A hand-guided lifting tool hangs from a square steel column, and its steering handle bolts to the column's side. This part gives the thin column wall a place to bolt to.

- Column: 76.2 mm square, wall 3.2 mm, outer corners rounded to 8 mm. The part is fixed permanently to one flat face. Behind each of the part's threads the wall has a clearance hole, 9 mm for M8 and 5.5 mm for M5.
- Handle: two M8 screws on the face's vertical centre line, 39.5 mm above and below the part's centre. Its foot plate is 50.8 by 101.6 mm.
- Small accessories: four M5 screws on a 39 mm circle about the same centre, two of them on the vertical line. The handle's foot covers these threads, so accessories go on a second, equal pad on the column's opposite face.
- Load: 750 N downward on the handle, 447 mm out from the bolting face.
- Indoors, in a welding shop.
- 20 a year.

The 750 N load makes 335 N m at the bolting face. If the handle's foot pivots on its lower edge, the upper M8 screw sees about 3.7 kN. The column's wall would give that thread only two and a half turns, so the pad is 10 mm thick and gives it eight.

It is laser-cut from S235 plate, which welds readily to the column. The outline repeats the handle's foot, 50.8 by 101.6 mm, with 12 mm corners. The column's flat is 60.2 mm wide between its rounded corners, so 4.7 mm remains on each side for a 4 mm fillet weld.

All six threads go right through. They are tapped after welding, so heat does not distort them.

CAD program (CadQuery, mm):

```python
"""Mounting pad, drawn lying flat: y is vertical on the column, z = 0 is the face welded to it, and the origin is that face's centre."""

from math import cos, radians, sin
import cadquery as cq

SIDES = (-1, 1)


def circle_of(radius, angles):
    return [(radius * cos(radians(a)), radius * sin(radians(a))) for a in angles]


LEAD_IN = 0.5
MOUNT_W = 50.8
MOUNT_H = 101.6
MOUNT_T = 10
MOUNT_R = 12
MOUNT_BOLTS = [(0, s * 39.5) for s in SIDES]
MOUNT_SPARES = circle_of(19.5, (0, 90, 180, 270))


def tapped(body, points, d):
    """A chamfered through thread at each point on the top face."""
    return (
        body.faces(">Z")
        .workplane(origin=(0, 0, 0))
        .pushPoints(points)
        .cskHole(d, d + 2 * LEAD_IN, 90)
    )


pad = (
    cq.Workplane("XY")
    .rect(MOUNT_W, MOUNT_H)
    .extrude(MOUNT_T)
    .edges("|Z")
    .fillet(MOUNT_R)
)
pad = tapped(pad, MOUNT_BOLTS, 8)
pad = tapped(pad, MOUNT_SPARES, 5)

result = pad
```
